- The outer ring of an outrunner motor: it holds the magnets and closes their magnetic circuit, at up to 8,700 rpm and 13 N m.
- Magnets: a set of 20, 94.9 mm outside, 40 mm long and 217 g, bonded in from 9 to 49 mm above the ring's lower end.
- Top: a cap of 96.92 mm, 9 mm deep, its upper face 65 mm above the lower end. It has twelve radial M3 holes at 60.5 mm.
- Bottom: a skirt of the same diameter and depth, with six radial M3 holes at 4.5 mm.
- A fixed flange lies 1 mm below the lower end.
- Screw heads must not stand proud, as hands hold the ring when the propeller is fitted.
- Outdoors, dry. 48 a year.

The ring has to carry flux, so it is steel: plain S235, turned from seamless tube, 65 mm long.

Behind the magnets the bore is 95 mm and the wall 3.5 mm. I estimate 1.7 T there; a 2.5 mm wall would be asked for 1.7 × 3.5 / 2.5 = 2.4 T, which mild steel can't carry. Spinning is the lesser load: the ring's own weight and the magnets' give about 25 MPa of hoop stress at 8,700 rpm.

Each end is bored to 97 mm for 9 mm, to centre cap and skirt against a step. The wall there is 2.5 mm, still deeper than the 1.7 mm countersinks, so all eighteen M3 heads lie flush to about 0.1 mm.

The holes are drilled in a dividing jig. Tumbling takes off the burrs. Blackening doesn't build up on the bores, but it keeps rust off only while it is oiled: the bore is degreased before the magnets are bonded in, and the bare steel is wiped with oil again only when the rotor has been balanced, as the epoxy putty for that must stick to the bore above the magnets.

CAD program (CadQuery, mm):

```python
"""Rotor ring. Its lower end, from which the brief measures heights, lies at z = 16."""

import math

import cadquery as cq

MOTOR_D = 102
BELL_Z = (16, 81)
RIM = 9
RIM_D = 97
RING_BORE = 95
SKIRT_SCREWS, CAP_SCREWS = 6, 12


def facing(at, out):
    """The place of a screw that bears at a point and stands out along a direction."""
    return cq.Plane(origin=at, xDir=(0, 0, 1), normal=out)


def turned(profile):
    """A round piece from its half section (radius, height)."""
    return cq.Workplane("XZ").polyline(profile).close().revolve(360, (0, 0, 0), (0, 1, 0))


BELL_SCREW_Z = (BELL_Z[0] + RIM / 2, BELL_Z[1] - RIM / 2)


def radial(z, count):
    """The bell screws' places at one height, each with z pointing outward."""
    angles = [2 * math.pi * k / count for k in range(count)]
    return [
        facing((MOTOR_D / 2 * math.cos(a), MOTOR_D / 2 * math.sin(a), z), (math.cos(a), math.sin(a), 0))
        for a in angles
    ]


SKIRT_SPOTS, CAP_SPOTS = radial(BELL_SCREW_Z[0], SKIRT_SCREWS), radial(BELL_SCREW_Z[1], CAP_SCREWS)

(z0, z1), outside, rim, bore = BELL_Z, MOTOR_D / 2, RIM_D / 2, RING_BORE / 2
ring = turned([(rim, z0), (outside, z0), (outside, z1), (rim, z1), (rim, z1 - RIM), (bore, z1 - RIM), (bore, z0 + RIM), (rim, z0 + RIM)])
for spot in SKIRT_SPOTS + CAP_SPOTS:
    ring = ring.copyWorkplane(cq.Workplane(spot)).cskHole(2 * 1.7, 2 * 3.36, 90, depth=5)

result = ring
```
